On a taping machine, the reel of cover film sits too far back on its spindle, and we need something between to bring it into line. Take the face of the spindle's collar as datum; the collar is 30 mm across and the spindle 12.7 mm. The tape's pockets run 7.75 mm in front of that face, and the film must be centred on them. The reel starts with a flange 3 mm thick, followed by a core 6.5 mm wide that carries the film in its middle. A 1.2 mm drive pin stands 4 mm out of the collar, 8.6 mm off the axis, and must still reach into the notch in the flange. Loads are only the light clamping of the reel. The part comes off now and then and shouldn't wear or corrode. We need 60 a year.

The thickness follows from the line-up: 7.75 less the flange's 3 and half the core's 6.5 leaves 1.5. That is a stock sheet thickness, so a laser-cut washer does the job with no machining of its faces. 304 stands handling and needs no coating, which would add to the thickness.

The outside is 30, the same as the collar, so the flange is backed over the collar's whole face. The bore is 13.2, which slips over the 12.7 spindle with 0.25 all round. It needn't centre anything.

A slot 3 wide runs from the bore out past the drive pin. The 1.2 pin has 0.9 on each side, so the spacer drops on easily, and 2.5 of the pin still enters the flange. Outside the slot 4.9 of metal remains, so the ring stays closed. Tumbling removes the laser's burr, which would otherwise tilt the reel.

CAD program (build123d, mm):

```python
"""Cover spacer."""

from build123d import *

TAPE_Y = 200
TAPE_W = 8
PIN_Y = TAPE_Y + TAPE_W / 2 - 1.75
LANE_Y = PIN_Y - 3.5
UPRIGHT_Y = 235
PLATE_T = 10
ARM_Y = UPRIGHT_Y - PLATE_T
ARBOR_D = 13
REEL_W = 13
DRIVE_PIN = (8.6, 30)
REEL_SEAT = ARM_Y - TAPE_Y - REEL_W / 2  # the spindle's collar, in front of the arm
FLANGE_T = 3
CORE_T = 6.5
SPACER_T = ARM_Y - REEL_SEAT - FLANGE_T - CORE_T / 2 - LANE_Y  # brings the cover tape in line with the pockets
Z = Vector(0, 0, 1)
CUT = Mode.SUBTRACT


def plan(z=0):
    return Plane.XY.offset(z)


def slot(plane, start, end, width):
    """A round-ended bar between two centres."""
    a, b = Vector(*start), Vector(*end)
    with BuildSketch() as sketch:
        SlotCenterPoint(tuple((a + b) / 2)[:2], tuple(b)[:2], width)
    return plane * sketch.sketch


def barrel(d, length, at=(0, 0, 0), way=Z, mode=Mode.ADD):
    with Locations(Plane(at, z_dir=way)):
        Cylinder(d / 2, length, align=(Align.CENTER, Align.CENTER, Align.MIN), mode=mode)


with BuildPart() as spacer:
    barrel(30, SPACER_T)
    barrel(ARBOR_D + 0.2, SPACER_T, mode=CUT)
    extrude(slot(plan(), (0, 0), (DRIVE_PIN[0], 0), 3), amount=SPACER_T, mode=CUT)

result = spacer.part
```
